Inside a robot's shoulder joint this part carries the motor's rotor and drives the reducer, at up to 2,000 rpm and 4.3 N m; a brake holds it with 7 N m. The datum is the input face of the reducer's wave generator: hub 54 mm, bore 36 mm, six M4 threads on a 45 mm circle. Behind it follow:
- the rotor ring, bore 72 mm, from 3.5 to 32.5 mm;
- a ball bearing 60 x 78 x 10, from 39 to 49 mm;
- a sliding brake disc, bore 59.9 mm with flats 58.1 mm apart, from 51.5 to 69.5 mm;
- inside the part, a bearing 30 x 55 x 9, from 62.5 to 71.5 mm, then an encoder ring's 3 mm spigot of 55.02 mm.

A tube of 32 mm, which doesn't spin with the part, passes right through; it goes in from the front, and from 61 mm on it measures 30 mm, to fit the inner bearing. All the rest is mounted from behind. The joint is dry and purged with air. 48 are made a year.

Everything sits round a 32 mm tube and goes on from behind, so the part is a cup. Its 4 mm floor is screwed to the wave generator, which alone fixes it along the axis, and its 53 mm bore lets a key reach the six screws. A recess 3 mm deep centres it on the generator's hub.

C45 steel is turned from both ends and blackened. Steel suits the pressed bearing seats and the thin rear wall, which is 1.5 mm at the flats.

The rotor is glued on a seat of 71.94 mm, against a flange. The bearing's journal is 60.02 mm, a light press, and ends at a 62 mm shoulder. Behind it the diameter falls to 59.8 mm, so the bearing slides freely until it reaches its seat. Two milled flats, 58 mm apart, turn the brake disc and let it float. The mouth is bored to 54.98 mm and grips both the inner bearing and the encoder ring. The step that stops the inner bearing is 0.99 mm high, since the bearing's rounded corner may take up 0.6 mm. That sets the bore at 53 mm: one of 54 mm would leave a step of only 0.49 mm, 0.11 mm less than the corner. The screw heads, 52 mm across their circle, still pass.

The model, in CadQuery:

```python
"""Shoulder rotor shaft. The datum, the wave generator's input face, lies at z = 17.5; behind it is toward -z."""

import cadquery as cq

PLAY = 0.1
SEAT_PLAY = 0.02
BOND = 0.06
GRIP = 0.02
RING_T, RING_GAP, RING_SPIGOT = 2.7, 1.3, 3  # encoder rings: a read head of 0.9 and 0.4 of air lie between ring and board
SHIM = 1
SPRING_ROOM = 1.5
HUB_SCREWS = 6
SPACER_L = 7
CHAMFER = 0.3

front = 77
gear_length, gear_bore, gear_hub, hub_pcd = 65.5, 36, 54, 45
motor_stack, motor_overhang, motor_bore = 25, 6.5, 72
bearing_d, bearing_width = 60, 10
steady_od, steady_width = 55, 9
brake_l = 20
flats = 58
CLEAR = {4: 4.5}

# Heights count along the joint's axis from the middle of the housing's port, toward the output.
out = front + 5  # the reducer's output face
hub = out + 1 - gear_length  # the reducer's input end
stack_top = hub - 5.5
stack_end = stack_top - motor_stack
bearing_top = stack_end - motor_overhang - 2
can_end = bearing_top - bearing_width - SPRING_ROOM
brake_end = can_end - brake_l
board_top = brake_end - SHIM - SPACER_L
shaft_end = board_top + RING_GAP + RING_T
steady_end = shaft_end + RING_SPIGOT

# A cup on the wave generator, which alone sets it along its axis: it carries rotor and rear bearing,
# and in its mouth the liner's bearing and an encoder ring.
journal, rotor, shoulder, seat = (bearing_d + GRIP) / 2, (motor_bore - BOND) / 2, bearing_d / 2 + 1, (steady_od - GRIP) / 2
stub, bore, stop = bearing_d / 2 - PLAY, steady_od / 2 - 1, steady_end + steady_width  # the bore passes the screw heads, and leaves a step higher than the inner bearing's rounded corner
spigot = (gear_hub + SEAT_PLAY) / 2

shaft = (
    cq.Workplane("XZ")
    .polyline([
        (seat, shaft_end),
        (stub, shaft_end),
        (stub, can_end + 0.5),
        (journal, can_end + SPRING_ROOM),
        (journal, bearing_top),
        (shoulder, bearing_top),
        (shoulder, bearing_top + 2),
        (rotor, bearing_top + 2),
        (rotor, stack_top + 2),
        (rotor + 2, stack_top + 2),
        (rotor + 2, hub + 3),
        (spigot, hub + 3),
        (spigot, hub),
        (gear_bore / 2, hub),
        (gear_bore / 2, hub - 4),
        (bore, hub - 4),
        (bore, stop),
        (seat, stop),
    ])
    .close()
    .revolve(360, (0, 0, 0), (0, 1, 0))
)

# The rotor seat's rear edge, then the edges of both end faces
shaft = shaft.edges(cq.selectors.RadiusNthSelector(-2)).edges("<Z").chamfer(CHAMFER)
shaft = shaft.faces("<Z or >Z").edges().chamfer(CHAMFER)

# Screw holes to the wave generator
hub_holes = (
    cq.Workplane("XY", origin=(0, 0, hub))
    .polarArray(hub_pcd / 2, 0, 360, HUB_SCREWS)
    .circle(CLEAR[4] / 2)
    .extrude(-4)
)

# Flats for the brake
brake_flats = (
    cq.Workplane("XY", origin=(0, 0, shaft_end))
    .rarray(1, flats + 4, 1, 2)
    .box(bearing_d, 4, can_end - shaft_end, centered=(True, True, False))
)

result = shaft.cut(hub_holes).cut(brake_flats)
```
